Three small sensor boards in the nose of a gripper need one rigid carrier. Measure forward (y) from the frame plate's face, up (z) from the tops of the two screw bosses on the casing's floor, and x from the centre line; mm.

- Plate: M3 inserts at x ±4.5, z 8.3.
- Casing: two M3 screws come up through the floor at x ±18, y 13, and hold the casing to this part.
- Camera, 25 x 24: lens axis through y 17.9, z 11.5 at the board's back, looking down and 9° toward the plate. M2 holes 21 apart, in line with the lens and 12.5 ahead of it.
- Camera ribbon, 11.5 wide: comes down close to the plate to z 15, then runs forward.
- Rangefinder, 25.4 x 17.8: back at y 34, z 5, looking down and 3° forward. Two holes 20.3 apart, 6.35 ahead of its centre.
- Inertial board: same size, holes 20.3 x 12.7, anywhere rigid.
- The boards weigh 8 g together. The casing ends at y 44.
- Dry rooms, 150 a year.

With 8 g to carry, position matters more than strength. One shelf, 32 mm wide and 3 mm thick, is tilted by the camera's 9°. The camera hangs under it on four 4 mm posts, the rangefinder on two posts set to its own 3°, and the inertial board stands on top on two diagonal posts. All three keep their angles to each other from a single print.

Two side ribs, 2.8 mm thick, tie the shelf to a flange on the plate. The flange stops at z 12.5, below the ribbon, which passes between the ribs. Feet beside the ribs take inserts for the casing's screws.

PETG suits a dry room and takes both melted-in inserts and tapping screws. The bracket is printed on its flange, so the ribs grow straight up from the bed and only the posts and the shelf's rear edge need support. A 60 % fill is enough.

CAD program (build123d, mm):

```python
"""Sensor bracket. A shelf on two ribs; behind it the camera's ribbon rises from its socket and leaves to the left.

Here the plate's face is at y = -11, forward is -y, and the tops of the casing's screw bosses are at z = 109.
"""

from math import cos, radians, sin
from build123d import *

M3_CLEAR = 3.4
M3_INSERT = 4.0
TAPPER_PILOT = 1.6
INSERT_HOLE = 6
PLATE_Y = (7, 11)
TILT, SHELF_Y, SHELF_Z, SHELF_T, SHELF_ENDS, POST_D = 9, -32.5, 124, 3, (-21.4, 11), 4.8
CAMERA_HOLES = [(x, y) for x in (-10.5, 10.5) for y in (-9.5, 3)]
CAMERA_DROP = 4
MODULE_HOLES = (20.3, 12.7)
RANGER_Y, RANGER_Z, RANGER_TILT = -45, 114, 3  # on the centre line; its 27 degree cone passes before the fingers at every opening
IMU_AT, IMU_RISE = (0, 1), 3.5
BRACKET_X, RIB_T, FLANGE_T, FLANGE_TOP, RIB_TOP, FOOT_Z, FOOT_R = 16, 2.8, 4.6, 121.5, 125, (109, 115), 4.8
BRACKET_SCREWS = [(-4.5, 117.3), (4.5, 117.3)]
FOOT_SCREWS = [(-18, -24), (18, -24)]


def polar(r, angle, centre=(0, 0)):
    return (centre[0] + r * cos(radians(angle)), centre[1] + r * sin(radians(angle)))


def facing(point, way):
    """The place of a fastener whose head looks that way."""
    return Plane(point, z_dir=way).location


FRONT = (0, -1, 0)
DOWN = (0, 0, -1)
ON_BASE = (Align.CENTER, Align.CENTER, Align.MIN)
UNDER = (Align.CENTER, Align.CENTER, Align.MAX)
SIDES = (1, -1)
SHELF = Plane((0, SHELF_Y, SHELF_Z), x_dir=(1, 0, 0), z_dir=(0, *polar(1, 90 + TILT)))
RANGER = Plane((0, RANGER_Y, RANGER_Z), x_dir=(1, 0, 0), z_dir=(0, *polar(1, -90 - RANGER_TILT)))
RANGER_SCREWS = [(s * MODULE_HOLES[0] / 2, MODULE_HOLES[1] / 2) for s in SIDES]
MODULE_SCREWS = [(s * MODULE_HOLES[0] / 2, s * MODULE_HOLES[1] / 2) for s in SIDES]

wall, inside = -PLATE_Y[1], BRACKET_X - RIB_T
with BuildPart() as part:
    with BuildSketch(SHELF):
        with Locations((0, sum(SHELF_ENDS) / 2)):
            Rectangle(2 * BRACKET_X, SHELF_ENDS[1] - SHELF_ENDS[0])
    extrude(amount=SHELF_T)
    with BuildSketch(Plane.YZ.offset(inside)):  # ribs
        front, back = (polar(1, 90 + TILT, polar(y, TILT, (SHELF_Y, SHELF_Z))) for y in (-10, SHELF_ENDS[1]))
        Polygon((wall, FOOT_Z[0]), (wall, RIB_TOP), (back[0] + 2, RIB_TOP), back, front, (FOOT_SCREWS[0][1], FOOT_Z[0] + 1), (FOOT_SCREWS[0][1], FOOT_Z[0]), align=None)
    extrude(amount=RIB_T)
    with BuildSketch(Plane.XY.offset(FOOT_Z[0])):  # feet for the shell's screws
        with Locations(FOOT_SCREWS[1]):
            with Locations((0, -FOOT_R)):
                Rectangle(2 * FOOT_R, wall - FOOT_SCREWS[1][1] + FOOT_R, align=(Align.CENTER, Align.MIN))
    extrude(amount=FOOT_Z[1] - FOOT_Z[0])
    mirror(about=Plane.YZ)
    with Locations((0, wall, FOOT_Z[0])):  # flange
        Box(2 * inside, FLANGE_T, FLANGE_TOP - FOOT_Z[0], align=(Align.CENTER, Align.MAX, Align.MIN))
    with Locations(*[SHELF * Pos(x, y, -CAMERA_DROP) for x, y in CAMERA_HOLES]):
        Cylinder(POST_D / 2, CAMERA_DROP, align=ON_BASE)
        Cylinder(TAPPER_PILOT / 2, 7, align=ON_BASE, mode=Mode.SUBTRACT)
    with Locations(*[RANGER * Pos(x, y) for x, y in RANGER_SCREWS]):
        Cylinder(POST_D / 2, 8, align=UNDER)
        Cylinder(TAPPER_PILOT / 2, 6, align=UNDER, mode=Mode.SUBTRACT)
    with Locations(*[SHELF * Pos(IMU_AT[0] + x, IMU_AT[1] + y, SHELF_T) for x, y in MODULE_SCREWS]):
        Cylinder(POST_D / 2, IMU_RISE, align=ON_BASE)
        Hole(TAPPER_PILOT / 2, IMU_RISE)
    with Locations(*[facing((x, wall, z), FRONT) for x, z in BRACKET_SCREWS]):
        Hole(M3_CLEAR / 2, FLANGE_T)
    with Locations(*[facing((x, y, FOOT_Z[0]), DOWN) for x, y in FOOT_SCREWS]):
        Hole(M3_INSERT / 2, INSERT_HOLE)

result = part.part
```
